- Job: closes a servo's gear room and carries its mount. Datum: centre of the case underside, Z up, mm.
- Mounting plate: face at Z 29.4, cut-out 41 × 21, four 4.3 mm holes on 49.5 × 10.
- Case below: seam at Z 24.6, rim lips 38.06 × 18.06 over their outsides. Four 2 mm thread-forming screws at (±17.6, ±7.6) end at Z 31.7.
- Output axis X 9.8: 6 mm shaft through the roof; bushing 10 × 2.5 from Z 35.7. Output wheel 17.5 across, Z 26.5 to 32.
- Output lug: 3 wide, reach 7.4, top Z 35.2; to be stopped 95° either side of +X with 90 N.
- 1.5 mm pins: X -1.1, top Z 36.8; X -10.1, top Z 37.3. Wheel about X -1.1: 14.6 across, Z 32.6 to 35.4, with a recess round the pin, 4.2 across and down to Z 34.9. Gear about X -10.1: wheel 15.1 across, Z 24.5 to 26; pinion 5 across, top Z 35.6.
- Horn pulls 57 N sideways, 12 above the mounting face.
- Label area on the roof; 200,000 a year.

The cover locates three shafts and takes the mounting load, so it is one ABS moulding. The mould parts under the flanges, and the skirt drafts both ways from there. That keeps the mounting face flat and the body widest at the cut-out, at 40.2 by 20.2 mm.

The wall is 1.05 mm, because the output wheel nearly fills the width. The flanges are 2.4 mm thick with a gusset each; 57 N at the horn puts 34 N on a hole, 4.65 mm out, which gives about 18 MPa at their root.

The bushing's seat is 9.96 mm, a light press, with a shoulder above it. The pin sockets are 1.52 mm, so the pins slide in when the cover goes on, and 0.6 mm of roof remains over them.

Two blocks on the side walls stop the lug. They are cored to walls of 1.5 to 1.9 mm against sink marks, and cut back to clear the neighbouring wheel, which leaves 1.2 mm at that corner. These walls are thicker than the skirt, so faint sink marks can still show outside. The corner posts have 1.7 mm pilots for the screws.

CAD program (build123d, mm):

```python
"""Top cover."""

import math
from build123d import *

CASE_L = 40.2
CASE_W = 20.2
CORNER_R = 1.5
UPPER_SEAM = 24.6
SEAM_BREAK = 0.1
WALL = 1.2
COVER_WALL = 1.05
DRAFT = 0.5
LEAD_IN, INSIDE_R = 0.3, 0.4
SOFT_R = 0.2
SCREW_X = 17.6
SCREW_Y = 7.6
CLEAR_D, PILOT_D, PILOT_END, POST_R, PILOT_POST_R = 2.2, 1.7, 34.4, 2.1, 1.9
FLANGE_L, FLANGE_W, FLANGE_Z, FLANGE_T, FLANGE_R = 55.2, 18.6, 29.4, 2.4, 2.5
MOUNT_L, MOUNT_W, MOUNT_D, MOUNT_SLOT = 49.5, 10, 4.3, 2.6
FLANGE_COVE_R, FLANGE_SIDE_R, SLOT_LIP_R = 0.8, 2, 0.3
GUSSET_T, GUSSET_END, GUSSET_HIGH, GUSSET_LOW = 1, 24.8, 1.9, 0.7
SHOULDER, ROOF, PAD_TOP, BOSS_TOP, EDGE_R = 34.8, 37.5, 38, 39.2, 0.3
ROOF_BEVEL, ROOF_END_HALF, BLEND_R = 0.5, 8.8, 0.5
ROOF_FOOT, ROOF_END, ROOF_CORNER = 19, 17.5, 14
PAD_FOOT, PAD_START, PAD_END, PAD_HALF, PAD_R = -18.9, -16.6, -4, 8.8, 0.8
PAD_FAR_HALF, PAD_FAR_SIDE = 8.4, 35.7
BUMP_X, BUMP_R, BOSS_D = -4.7, 3.2, 13
MEDIUM = (22.5, 0.3, -0.3, 0.15)
SLOW = (22.5, 0.25, -0.25, 0.1)
FINAL = (22.5, 0.3, 0, 0.1)
STAGE_2 = (0.3, 11, 49, MEDIUM)
STAGE_3 = (0.4, 10, 35, SLOW)
STAGE_4 = (0.5, 10, 33, FINAL)


def centres(stage):
    module, pinion_teeth, wheel_teeth, form = stage
    return module * ((pinion_teeth + wheel_teeth) / 2 + form[1] + form[2])


def wheel_tip(stage):
    module, _, wheel_teeth, form = stage
    return module * (wheel_teeth / 2 + 1 + form[2])


OUTPUT_X = 9.8
MIDDLE_X = OUTPUT_X - centres(STAGE_4)
END_X = MIDDLE_X - centres(STAGE_2)
END_PLAY, GAP = 0.1, 0.3  # at each thrust face; between pieces that needn't touch
PINION_3 = (32, 35.6)
WHEEL_3 = (32.6, 35.4)
MIDDLE_PIN = (20.8, 16)
END_PIN = (25.3, 12)
PIN_SOCKET_D = 1.52
PIN_BOSS_D = 3.6
MIDDLE_SOCKET_FOOT = 35
SHAFT_HOLE_D = 6.4
BUSH_D, BUSH_L, BUSH_Z, BUSH_PRESS = 10, 2.5, 35.7, 0.04  # the press closes the bore by 0.02
LUG_W = 3
STOP_L = 5.2
STOP_T = 1.5
STOP_POCKET_R = 7.2
TRAVEL = 180
OVERTRAVEL = 5
SLOPE = math.tan(math.radians(DRAFT))
CORNERS = [(sx * SCREW_X, sy * SCREW_Y) for sx in (1, -1) for sy in (1, -1)]


def outline(z, inset=0.0):
    """The case's section at height z, set in from its widest."""
    with BuildSketch(Plane.XY.offset(z)) as section:
        RectangleRounded(CASE_L - 2 * inset, CASE_W - 2 * inset, max(CORNER_R - inset, 2 * INSIDE_R))
    return section.sketch


def discs(z, diameter, *places):
    with BuildSketch(Plane.XY.offset(z)) as section:
        with Locations(*places):
            Circle(diameter / 2)
    return section.sketch


def corner_posts(z, radius=POST_R):
    """Four posts, round toward the inside, that run out into the corners."""
    reach = 2 * radius
    with BuildSketch(Plane.XY.offset(z)) as section:
        with Locations(*[(x + math.copysign(reach, x), y + math.copysign(reach, y)) for x, y in CORNERS]):
            RectangleRounded(2 * (reach + radius), 2 * (reach + radius), radius)
    return section.sketch


def drafted(section, height, angle=DRAFT):
    """A section extruded up or down with draft: a positive angle narrows it on the way, a negative one widens it."""
    with BuildPart() as prisms:
        for face in section.faces():
            with BuildPart() as prism:
                extrude(face, height, dir=(0, 0, 1))
                walls = prism.faces() - prism.faces().filter_by(Plane.XY)
                draft(walls, Plane(origin=face.center(), z_dir=(0, 0, height)), angle)
    return prisms.part


def rim(builder, z, diameter):
    """The round edge at height z that is nearest to that diameter."""
    circles = builder.edges().filter_by(GeomType.CIRCLE).filter_by(lambda edge: edge.is_closed and abs(edge.arc_center.Z - z) < 0.01)
    return min(circles, key=lambda edge: abs(2 * edge.radius - diameter))


def facet(a, b, c):
    """The plane through three points, facing up."""
    normal = (Vector(b) - Vector(a)).cross(Vector(c) - Vector(a))
    return Plane(origin=a, z_dir=normal if normal.Z > 0 else -normal)


def gear_roof(top, inset=0.0):
    """The faceted roof over the gears, or the room under it."""
    half, eaves = CASE_W / 2, ROOF - ROOF_BEVEL
    facets = [facet((ROOF_FOOT, 0, SHOULDER), (ROOF_FOOT, 1, SHOULDER), (ROOF_END, 0, ROOF)),
              facet((PAD_FOOT, 0, SHOULDER), (PAD_FOOT, 1, SHOULDER), (PAD_START, 0, PAD_TOP))]
    for s in (1, -1):
        facets += [facet((0, s * half, eaves), (1, s * half, eaves), (0, s * (half - ROOF_BEVEL), ROOF)),
                   facet((ROOF_CORNER, s * half, eaves), (CASE_L / 2 - CORNER_R, s * half, SHOULDER - 2 * EDGE_R), (ROOF_END, s * ROOF_END_HALF, ROOF)),
                   facet((PAD_FOOT, s * half, PAD_FAR_SIDE), (PAD_END, s * half, eaves - EDGE_R), (PAD_START, s * PAD_FAR_HALF, PAD_TOP))]
    foot = SHOULDER - max(inset, 2 * BLEND_R)
    with BuildPart() as roof:
        extrude(outline(foot, inset + (foot - (UPPER_SEAM if inset else FLANGE_Z)) * SLOPE), top - inset - foot, taper=DRAFT)
        for plane in facets:
            split(bisect_by=plane.offset(-inset), keep=Keep.BOTTOM)
    return roof.part


def travel_stops(z):
    """Two cored blocks on the side walls, which the output's lug meets; they end clear of the third wheel."""
    with BuildSketch(Plane.XY.offset(z)) as section:
        with Locations(Location((OUTPUT_X, 0), TRAVEL / 2 + OVERTRAVEL)):
            with Locations((BUSH_D / 2 + LEAD_IN, LUG_W / 2)):
                Rectangle(CASE_W / 2, STOP_L, align=Align.MIN)
            with Locations((STOP_POCKET_R, LUG_W / 2 + STOP_T)):
                RectangleRounded(CASE_W / 2, STOP_L - 2 * STOP_T, 2 * INSIDE_R, align=Align.MIN, mode=Mode.SUBTRACT)
        with Locations((MIDDLE_X, 0)):
            Circle(wheel_tip(STAGE_3) + GAP, mode=Mode.SUBTRACT)
        mirror(about=Plane.XZ)
    return section.sketch


def flange_plan(z, inset):
    """Both flanges, whose sides sweep into the corners of the skirt."""
    with BuildSketch(Plane.XY.offset(z)) as section:
        RectangleRounded(FLANGE_L - 2 * inset, FLANGE_W - 2 * inset, FLANGE_R - inset)
        add(outline(0, inset + SEAM_BREAK / 2))
        fillet(section.vertices().filter_by(lambda corner: abs(corner.X) < CASE_L / 2 and abs(abs(corner.Y) + inset - FLANGE_W / 2) < 0.01), FLANGE_SIDE_R + inset)
    return section.sketch


ceiling = ROOF - COVER_WALL
sockets = [(MIDDLE_X, MIDDLE_SOCKET_FOOT, sum(MIDDLE_PIN)), (END_X, PINION_3[1] + END_PLAY, sum(END_PIN))]
with BuildPart() as cover:
    # Skirt, drafted both ways from the underside of the flanges, with a rounded shoulder
    add(drafted(outline(FLANGE_Z), SHOULDER - FLANGE_Z))
    add(drafted(outline(FLANGE_Z), UPPER_SEAM - FLANGE_Z))
    chamfer(cover.edges().group_by(Axis.Z)[0], SEAM_BREAK)
    fillet(cover.edges().group_by(Axis.Z)[-1], BLEND_R)
    # Flanges with open holes, blended into the skirt
    with BuildPart() as flanges:
        add(drafted(flange_plan(FLANGE_Z, 0), FLANGE_T, 1))
        fillet(flanges.edges().group_by(Axis.Z)[-1], SOFT_R)
        with BuildSketch(Plane.XY.offset(FLANGE_Z)) as openings:
            with GridLocations(MOUNT_L, MOUNT_W, 2, 2):
                Circle(MOUNT_D / 2)
            with GridLocations(FLANGE_L, MOUNT_W, 2, 2):
                Rectangle(FLANGE_L - MOUNT_L, MOUNT_SLOT)
            fillet(openings.vertices().filter_by(lambda corner: MOUNT_L / 2 < abs(corner.X) < FLANGE_L / 2), SLOT_LIP_R)
        extrude(amount=FLANGE_T, mode=Mode.SUBTRACT)
    with BuildPart() as coves:
        extrude(outline(FLANGE_Z, -2 * FLANGE_COVE_R), FLANGE_T)
        extrude(outline(FLANGE_Z + FLANGE_T, SEAM_BREAK / 2), 2 * FLANGE_COVE_R)
        fillet(coves.faces().filter_by(Plane.XY).sort_by(Axis.Z)[1].inner_wires()[0].edges(), FLANGE_COVE_R)
        add(drafted(flange_plan(FLANGE_Z, EDGE_R), FLANGE_T + FLANGE_COVE_R, 1), mode=Mode.INTERSECT)
    # A gusset with a rounded crest on each flange
    with BuildPart() as gussets:
        with BuildSketch(Plane.XZ):
            with BuildLine():
                root, top = CASE_L / 2 - COVER_WALL / 2, FLANGE_Z + FLANGE_T
                crown = ((root + GUSSET_END) / 2, top + (GUSSET_HIGH + GUSSET_LOW) / 2 + 0.2)
                Polyline((root, top + GUSSET_HIGH), (root, top), (GUSSET_END + 0.1, top), (GUSSET_END, top + GUSSET_LOW))
                ThreePointArc((GUSSET_END, top + GUSSET_LOW), crown, (root, top + GUSSET_HIGH))
            make_face()
        extrude(amount=GUSSET_T / 2, both=True)
        fillet(gussets.edges() - gussets.edges().group_by(Axis.Z)[0] - gussets.edges().group_by(Axis.X)[0], EDGE_R)
        mirror(about=Plane.YZ)
    # Gear roof
    with BuildPart() as roof:
        add(gear_roof(ROOF))
        fillet(roof.edges().group_by(Axis.Z)[-1], BLEND_R)
    # Label pad, with the bump beside the middle pin
    with BuildPart() as pad:
        with BuildSketch(Plane.XY.offset(SHOULDER)):
            with Locations((PAD_END, 0)):
                RectangleRounded(CASE_L / 2, 2 * PAD_HALF, PAD_R, align=(Align.MAX, Align.CENTER))
            with Locations((BUMP_X, 0)):
                Circle(BUMP_R)
        extrude(amount=PAD_TOP - SHOULDER)
        fillet(pad.edges().group_by(Axis.Z)[-1], SOFT_R)
        add(gear_roof(BOSS_TOP), mode=Mode.INTERSECT)
    # Output boss
    extrude(discs(ROOF, BOSS_D, (OUTPUT_X, 0)), BOSS_TOP - ROOF, taper=2)
    fillet(cover.edges().group_by(Axis.Z)[-1], BLEND_R)
    fillet(rim(cover, ROOF, BOSS_D), EDGE_R)
    # Gear room, leaving screw posts, pin bosses, the bushing's ring and two travel stops
    with BuildPart(mode=Mode.SUBTRACT):
        add(drafted(outline(UPPER_SEAM, COVER_WALL), SHOULDER - COVER_WALL - UPPER_SEAM))
        with BuildPart() as vault:
            add(gear_roof(ROOF, COVER_WALL))
            fillet(vault.edges().group_by(Axis.Z)[-1].filter_by(Axis.Y), 2 * INSIDE_R)
        add(drafted(corner_posts(UPPER_SEAM, PILOT_POST_R), ROOF - UPPER_SEAM, -DRAFT), mode=Mode.SUBTRACT)
        for x, foot, _ in sockets:
            extrude(discs(foot, PIN_BOSS_D, (x, 0)), ceiling - foot, mode=Mode.SUBTRACT)
        extrude(discs(BUSH_Z, BUSH_D + 2 * WALL, (OUTPUT_X, 0)), ceiling - BUSH_Z, mode=Mode.SUBTRACT)
        add(drafted(travel_stops(WHEEL_3[0]), ceiling - WHEEL_3[0], -DRAFT), mode=Mode.SUBTRACT)
    # Shaft hole; the bushing's seat, pin sockets and screw pilots, each with a lead-in
    extrude(discs(BUSH_Z, SHAFT_HOLE_D, (OUTPUT_X, 0)), BOSS_TOP - BUSH_Z, mode=Mode.SUBTRACT)
    extrude(discs(BUSH_Z, BUSH_D - BUSH_PRESS, (OUTPUT_X, 0)), BUSH_L, mode=Mode.SUBTRACT)
    chamfer(rim(cover, BUSH_Z, BUSH_D), SOFT_R)
    for x, foot, pin_top in sockets:
        extrude(discs(foot, PIN_SOCKET_D, (x, 0)), pin_top + END_PLAY - foot, mode=Mode.SUBTRACT)
        extrude(discs(foot, PIN_SOCKET_D + 2 * SOFT_R, (x, 0)), SOFT_R, taper=45, mode=Mode.SUBTRACT)
    add(drafted(discs(UPPER_SEAM, PILOT_D, *CORNERS), PILOT_END - UPPER_SEAM), mode=Mode.SUBTRACT)
    extrude(discs(UPPER_SEAM, CLEAR_D, *CORNERS), 3 * LEAD_IN, taper=20, mode=Mode.SUBTRACT)

result = cover.part
```
